This cross wall parts a reach truck's motor bay from its battery; places are (y, z) in mm from centreline and floor. It fits between leg plates at y ±505 from z 90 to 292, and above them between side skins at ±624, up to a tray at 1,108; on the motor side two ribs are welded to it at y ±222 to ±247, z 90 to 518, and between them a bar 38 mm deep at z 90 to 106; a 63 mm cylinder passes at (0, 140), its flange screwed on by M12 at y ±50 with 21 kN pulling and 35 kN pushing, and a valve block with its own M12 threads hangs at (−180, 720) and (−70, 720). M8 screws hold fittings at (−606, 720), (−239, 720), (−231, 279), (−66, 279), (310, 165) and (110, 122), M4 screws a sensor at (−443, 273) and (−427, 273), and lines in edge trim pass at y −35/135, z 640/830; −245/−105, 832/890; −219/−78, 190/320; 270/384, 452/500; −613/−585, 340/480; and 130/200, 170/240; 200 are needed yearly.

The wall locates almost everything around it, so I make it one flat plate: the cutter then sets all openings from one datum, without a tool. It is S355, 12.7 mm thick, laser cut, then drilled and tapped.

The thickness gives each M12 thread of the cylinder's flange just over one diameter of engagement, so no nuts are needed behind. When the cylinder pushes, its flange bears on the plate and the screws are relieved. The plate can't take that push alone: the flange is 132 mm wide and bears 156 mm from each rib, which gives 17.5 kN × 156 mm = 2,730 Nm. Even 200 mm of bare plate would see about 510 MPa, over the steel's yield of 355. The bar with the 36 mm of plate next to the cylinder's hole sees about 330 MPa, with its ends taken as hinged, so the bar must be welded to wall and ribs before the cylinder is loaded.

The outline steps at z 292: narrow between the leg plates, wide above them, so the shoulders rest on the legs' top edges. The cylinder's hole is 64 mm, half a millimetre clear all round. The valve block's holes are 13.5 mm clearance holes, because its bolts come through from the battery side into the block. All six line openings have 12 mm corner radii, which the edge trim can follow. The rib at y −222 stands only 3 mm from the opening at −219, and the trim's lip takes 2 of that, so this face of the rib gets no weld from z 180 to 330; its other face is welded throughout.

The model, in build123d, is the plate alone, since the ribs and the bar are parts of their own; a comment marks where the weld is left out:

```python
"""Bulkhead."""

import math
from build123d import *

T5 = 4.76
T13 = 12.7
T25 = 25.4
T38 = 38.1
CLEAR = {3: 3.4, 4: 4.5, 5: 5.5, 6: 6.6, 8: 9, 10: 11, 12: 13.5, 16: 17.5, 20: 22}
HALF = 635
BASE_Z = 90
SKIN_INSET = 6
SKIN_Y = HALF - SKIN_INSET - T5  # inner face of the red skin
BULK_TOP = 1108
LEG_Y = 505
DECK_Z = 292  # underside of the battery cradle
HORN_AT = (310, 165)
TANK_AT = (169, -381)
TANK_WING = (83, 156)  # how far it reaches out over the leg plate, and from what height
STRAP_Y, STRAP_Z, STRAP_SCREW = TANK_AT[1] - TANK_WING[0] / 2, 720, 183.5
VALVE_AT = (-125, 720)
VALVE_SCREWS = (-55, 55)
BULK_WINDOWS = {"Motor trim": (-35, 135, 640, 830), "Pump trim": (-245, -105, 832, 890), "Hose trim": (-219, -78, 190, 320),
                "Left bay trim": (270, 384, 452, 500), "Right bay trim": (-613, -585, 340, 480), "Encoder trim": (130, 200, 170, 240)}
WINDOW_R = 12
LOOP_Z = 123
LOOP_R = 78
LOOP_CLAMP_SCREWS = (-231, -66)
LOOP_TOP = LOOP_Z + 2 * LOOP_R
CRADLE_PLAY = 1
TRACK_ROLLER = (35, 18.8)
RUNNER_Y = LEG_Y - CRADLE_PLAY - TRACK_ROLLER[1]
SENSOR_GAP = 3
SENSOR_SCREWS = [(14, 0), (30, 0)]
REACH_RAM_Z = 140
REACH_FLANGE_BOLTS = (-50, 50)
REACH_ENCODER_AT = (110, 122)
WAYS = {"x": (1, 0, 0), "y": (0, 1, 0), "z": (0, 0, 1), "-x": (-1, 0, 0), "-y": (0, -1, 0), "-z": (0, 0, -1)}
HERE = Location()


def rect(u0, u1, v0, v1, r=0):
    return [(u0, v0, r), (u1, v0, r), (u1, v1, r), (u0, v1, r)]


def outline(corners):
    """A sketch through corners (u, v), or (u, v, radius) where they are rounded."""
    points, runs = [Vector(*c[:2]) for c in corners], []
    for k, (p, c) in enumerate(zip(points, corners)):
        if len(c) > 2 and c[2]:
            a, b = (points[k - 1] - p).normalized(), (points[(k + 1) % len(points)] - p).normalized()
            half = math.acos(a.dot(b)) / 2
            back = c[2] / math.tan(half)
            runs.append((p + a * back, p + (a + b).normalized() * (c[2] / math.sin(half) - c[2]), p + b * back))
        else:
            runs.append((p,))
    edges = []
    for before, run in zip(runs[-1:] + runs, runs):
        if (run[0] - before[-1]).length > 1e-5:
            edges.append(Edge.make_line(before[-1], run[0]))
        if len(run) == 3:
            edges.append(Edge.make_three_point_arc(*run))
    return Face(Wire(edges))


def prism(axis, a, b, sketch, mode, at=HERE):
    """Extrudes from a to b. Sketches across x are drawn in (y, z), across y in (x, z), across z in (x, y)."""
    plane = {"x": Plane.YZ.offset(a), "y": Plane.XZ.offset(-a), "z": Plane.XY.offset(a)}[axis]
    way = (Location((0, 0, 0), at.orientation) * Pos(WAYS[axis])).position
    extrude(sketch.moved(at * Location(plane)), amount=b - a, dir=way, mode=mode, clean=False)


def discs(d, points):
    return Sketch([Face(Wire.make_circle(d / 2, Plane((u, v, 0)))) for u, v in points])


def pad(axis, a, b, corners, at=HERE):
    prism(axis, a, b, outline(corners), Mode.ADD, at)


def holes(axis, a, b, d, points=((0, 0),), at=HERE):
    prism(axis, a, b, discs(d, points), Mode.SUBTRACT, at)


def shifted(points, at):
    return [(u + at[0], v + at[1]) for u, v in points]


CRADLE_SENSOR_AT = (T25 - RUNNER_Y + SENSOR_GAP, DECK_Z - T38 / 2)  # y, z

with BuildPart() as p:
    pad("x", 0, T13, [(-LEG_Y, BASE_Z), (LEG_Y, BASE_Z), (LEG_Y, DECK_Z), (SKIN_Y, DECK_Z), (SKIN_Y, BULK_TOP), (-SKIN_Y, BULK_TOP), (-SKIN_Y, DECK_Z), (-LEG_Y, DECK_Z)])
    # The hose trim's lip ends 1 mm from the rib at y -222: no weld on that face of the rib from z 180 to 330
    prism("x", 0, T13, Sketch([outline(rect(*window, WINDOW_R)) for window in BULK_WINDOWS.values()]), Mode.SUBTRACT)
    holes("x", 0, T13, 64, [(0, REACH_RAM_Z)])
    holes("x", 0, T13, 12, [(y, REACH_RAM_Z) for y in REACH_FLANGE_BOLTS])
    holes("x", 0, T13, CLEAR[12], [(VALVE_AT[0] + y, VALVE_AT[1]) for y in VALVE_SCREWS])
    holes("x", 0, T13, 8, [(STRAP_Y + s * STRAP_SCREW, STRAP_Z) for s in (-1, 1)] + [(y, LOOP_TOP) for y in LOOP_CLAMP_SCREWS] + [HORN_AT, REACH_ENCODER_AT])
    holes("x", 0, T13, 4, shifted(SENSOR_SCREWS, CRADLE_SENSOR_AT))

result = p.part
```
